A surgical robot's needle guide must be electrically separated from the arm, which carries 48 V, by at least 3 mm of insulation at every point, yet stay centred on it. The arm's tool face, the datum, is 63 mm across with a recess 31.5 mm in diameter and 6 mm deep, four M6 threads on a 50 mm circle and a 6 mm dowel position on the same circle, at 225° from the first thread; the guide's holder is also 63 mm across, with a pilot 19.96 mm in diameter and 3 mm long. Screws and dowel are insulating themselves, the needle bends the joint with 14.6 Nm, no more than 6 mm may be added to the tool's length, and 40 are made a year.

The needle's line depends on this disc, so it must be stiff and keep its thickness under the screws as well as insulate. Phenolic laminate does that, and turning from rod puts both centring diameters on one axis.

The disc is 63 mm across and 4 mm thick, which gives the insulation with a millimetre to spare and stays within the added length. On the arm's side a 31.46 mm pilot, 4 mm long, enters the recess. On the other side a 20 mm recess, 4 mm deep, takes the holder's pilot and leaves it 1 mm short of the bottom, so the faces seat and not the pilot.

The floor between the two is another 4 mm of solid laminate, so there is no metal path through the middle. Four 6.6 mm holes clear the screws, and one reamed 6 mm hole fits the dowel, which sets the angle.

CAD program (OpenSCAD, mm):

```openscad
// Insulator.

$fn = 96;

fit = 0.04;

// ISO 9409-1-50-4-M6
tool_d = 63;
tool_circle = 50;
tool_recess = 31.5;
tool_dowel = 6;
tool_key = 225;

// between the arm and all that touches the patient
t = 4;
pilot = 4;
recess = 20;

clear_m6 = 6.6;
edge = 0.4;
eps = 0.01;

// The closed (radius, z) outline of a turned piece, with its square outer edges chamfered.
module outline() {
    pilot_r = (tool_recess - fit) / 2;
    r = tool_d / 2;
    recess_r = recess / 2;
    polygon([
        [0, -pilot],
        [pilot_r - edge, -pilot],
        [pilot_r, -pilot + edge],
        [pilot_r, 0],
        [r - edge, 0],
        [r, edge],
        [r, t - edge],
        [r - edge, t],
        [recess_r + edge, t],
        [recess_r, t - edge],
        [recess_r, 0],
        [0, 0]
    ]);
}

// A hole through the flange, on the tool's bolt circle.
module hole(d, angle) {
    rotate([0, 0, angle])
        translate([tool_circle / 2, 0, -eps])
            cylinder(d = d, h = t + 2 * eps);
}

module insulator() {
    difference() {
        rotate_extrude() outline();
        for (angle = [0 : 90 : 270]) hole(clear_m6, angle);
        hole(tool_dowel, tool_key);
    }
}

insulator();
```
